- This part bends one finger joint of a therapy glove by lengthening under air pressure, and straightens it under vacuum.
- It spans two anchor faces that stand 24 mm apart and parallel at rest.
- In each anchor a round spigot lies on the air line, from the face to 4 mm behind it: 8.7 mm across, with a 9.1 barb 1.6 mm behind the face. A key 2 mm wide, under the axis, reaches 1 mm forward from the spigot's inner end.
- The anchors' walls have 10.6 mm holes round the spigots.
- The glove's cloth lies 8 mm under the air line, the finger joint 16.5 mm under it.
- Pressure: -60 to 100 kPa in use, 150 kPa in the leak test.
- At 100 kPa, 0.08 N m must remain with the joint bent 43°.
- Indoor use, next to a warm hand, many strokes a day.
- Quantity: 120,000 a year.

Thrust needs bore, but the cloth is only 8 mm below the axis. Crests of 15.8 mm just clear it. With roots of 9.8 and a 0.6 mm skin, the working bore is 12.2 mm. That gives 11.7 N at 100 kPa, or 0.19 N m on the 16.5 mm lever. An estimated 0.10 N m is left at 43°, still to be tested.

At that angle the centre line grows by 16.5 x 0.75 = 12.4 mm, half the rest length. Ten rounded folds at 2.4 mm pitch supply it by unfolding.

TPU of 80 Shore A is injection moulded, then blown off its core. The core's 14.6 mm crests must leave through an 8.6 mm cuff, a 70% stretch that this soft grade takes.

The 4 mm cuffs are stretched over the barbs and bonded. A notch in each, 2.4 wide and 1.2 deep, fits the key and stops the span from twisting.

The model, in FreeCAD:

```python
"""Straight bellows."""

import math

import FreeCAD as App
import Part
from FreeCAD import Vector

AIR_Z = 8  # height of the air line over the cloth
STRAIGHT = (24, 0, 10)
CREST_D, ROOT_D = 15.8, 9.8
SKIN, FOLD_R, CUFF_L = 0.6, 0.2, 4  # in TPU of 80 Shore A a span's rate is 0.2 N/mm; its folds stand open at rest, with the finger straight
FITTING_WALL = 1.2
CUFF_KEY_W, CUFF_KEY_L, CUFF_KEY_PLAY = 2, 1, 0.2  # the key stops the span from twisting


def folded(span, inset, beyond=0.0):
    """A solid along a span, inset from the bellows' outside: round roots and crests, joined by flanks, and a cuff at each end."""
    length, folds, half = span[0], span[2], span[0] / span[2] / 2
    root, crest = ROOT_D / 2 + FOLD_R, CREST_D / 2 - FOLD_R - SKIN  # the centres of their arcs
    flank = math.atan2(crest - root, half) + math.asin((2 * FOLD_R + SKIN) / math.hypot(half, crest - root))
    first, last = -CUFF_L - beyond, length + CUFF_L + beyond
    rim = ROOT_D / 2 - inset
    edges, end = [], Vector(rim, first, AIR_Z)
    for k in range(2 * folds + 1):
        if k % 2:
            centre, radius = crest, FOLD_R + SKIN - inset
            a, b = -flank, flank
        else:
            centre, radius = root, FOLD_R + inset
            a, b = math.pi + flank * (k > 0), math.pi - flank * (k < 2 * folds)
        points = [Vector(centre + radius * math.cos(t), k * half + radius * math.sin(t), AIR_Z) for t in (a, (a + b) / 2, b)]
        edges += [Part.LineSegment(end, points[0]).toShape(), Part.Arc(*points).toShape()]
        end = points[2]
    edges += Part.makePolygon([
        end,
        Vector(rim, last, AIR_Z),
        Vector(0, last, AIR_Z),
        Vector(0, first, AIR_Z),
        Vector(rim, first, AIR_Z),
    ]).Edges
    return Part.Face(Part.Wire(edges)).revolve(Vector(0, 0, AIR_Z), Vector(0, 1, 0), 360)


def cuff_key(play=0.0):
    width = CUFF_KEY_W + 2 * play
    return Part.makeBox(width, FITTING_WALL + CUFF_KEY_L + play, AIR_Z / 2, Vector(-width / 2, -CUFF_L - FITTING_WALL, 1))


def cuff_notches(span):
    notch = cuff_key(CUFF_KEY_PLAY)
    return [notch, notch.rotated(Vector(0, span[0] / 2, 0), Vector(0, 0, 1), 180)]


span = STRAIGHT

result = folded(span, 0).cut(folded(span, SKIN, 1))
for notch in cuff_notches(span):
    result = result.cut(notch)

Part.show(result)
```
